- Leads oil or grease from a dispensing valve to a screw-in needle, at the end of a robot arm.
- Datum: end face of the valve.
- Valve side: M12 thread, 30 deep, round a 4 mm passage.
- Needle: M6 thread, 12 long; its shoulder must sit 54 mm from the datum so that it reaches into the workpiece.
- Fluid pressure 6 bar.
- Light weight matters, and the valve's thread is in plastic.
- Needles are changed often.
- 1,500 a year.

Six bar is a small load: on the 12 mm thread it pushes with 0.6 × 113 = 68 N. So weight and the valve's plastic thread decide, not strength. Acetal resists oil, cuts cleanly and doesn't wear a plastic thread as steel would. It is turned from ground 18 mm rod, whose outside stays as bought but for two flats.

Plastic threads need length. The M12 end is 28 mm long, more than two diameters, and the M6 thread takes the needle's full 12 mm, also two diameters. The 4 mm bore continues the valve's passage.

The body is 54 mm long, which puts the needle where it is wanted. The weakest place is the thread relief, 9.2 mm across. It still has a 2.6 mm wall round the bore.

Needles are changed often, and a tight one can unscrew a smooth, oily nozzle from the valve and wear the valve's plastic thread. So the body has two milled flats midway along it, 14 mm across and 10 mm long, where a spanner holds it while the needle is turned. They leave 5 mm of wall beside the bore.

The model, in build123d:

```python
"""Nozzle."""

import math
from collections import namedtuple
from build123d import *

LEAD_IN = 0.5
Thread = namedtuple("Thread", "pitch clear head sink key")
METRIC = {3: Thread(0.5, 3.4, 5.5, 6, 2.5), 4: Thread(0.7, 4.5, 7, 7.5, 3), 5: Thread(0.8, 5.5, 8.5, 9, 4), 6: Thread(1, 6.6, 10, 11, 5),
          8: Thread(1.25, 9, 13, 14, 6), 10: Thread(1.5, 11, 16, 18, 8), 12: Thread(1.75, 13.5, 18, 20, 10)}
VALVE_NUT = (29, 115)
VALVE_THREAD = 12
NOZZLE_D = 18
NOZZLE_END = 169
NOZZLE_BORE = 4
NOZZLE_FLATS, NOZZLE_FLATS_LONG = 14, 10  # for the spanner that holds the nozzle while its needle is changed
TIP_THREAD = 6
NOZZLE_IN, TIP_IN = 28, 12  # two diameters of thread in acetal


def turned(profile, plane=Plane.XY, spots=((0, 0),), mode=Mode.ADD):
    """Revolves a profile of (diameter, z) or (diameter, z, chamfer) about the plane's normal, at each spot."""
    points, path = [Vector(p[0] / 2, 0, p[1]) for p in profile], []
    for k, (point, given) in enumerate(zip(points, profile)):
        beside = points[k - 1], points[(k + 1) % len(points)]
        path += [point + (other - point).normalized() * given[2] for other in beside] if len(given) > 2 else [point]
    with BuildPart(mode=Mode.PRIVATE) as body:
        revolve(Face(Wire.make_polygon(path)), Axis.Z)
    add([plane.location * Pos(x, y) * body.part.solid() for x, y in spots], mode=mode)


def tapped(plane, thread, engaged, spots=((0, 0),)):
    """Blind threads for screws that go in so far; the drill goes three pitches further."""
    pitch = METRIC[thread].pitch
    core, deep = thread - pitch, math.ceil(engaged + 1.5 * pitch)
    end = deep + 3 * pitch
    turned([(0, 0), (thread, 0), (thread, -deep), (core, -deep), (core, -end), (0, -end - 0.18 * core)], plane, spots, Mode.SUBTRACT)


C = LEAD_IN


def stud(thread, long):
    """The profile of a threaded end below z = 0, from its tip to its relief."""
    pitch = METRIC[thread].pitch
    root = thread - 1.6 * pitch
    return [(thread, -long, 0.7 * pitch), (thread, -2 * pitch), (root, -2 * pitch), (root, 0)]


long = NOZZLE_END - VALVE_NUT[1]
with BuildPart() as nozzle:
    turned([(NOZZLE_BORE, -NOZZLE_IN), *stud(VALVE_THREAD, NOZZLE_IN), (NOZZLE_D, 0, C), (NOZZLE_D, long, 1), (NOZZLE_BORE, long)])
    tapped(Plane.XY.offset(long), TIP_THREAD, TIP_IN)
    with Locations(*((side * (NOZZLE_FLATS + NOZZLE_D) / 2, 0, long / 2) for side in (1, -1))):
        Box(NOZZLE_D, NOZZLE_D, NOZZLE_FLATS_LONG, mode=Mode.SUBTRACT)

result = nozzle.part
```
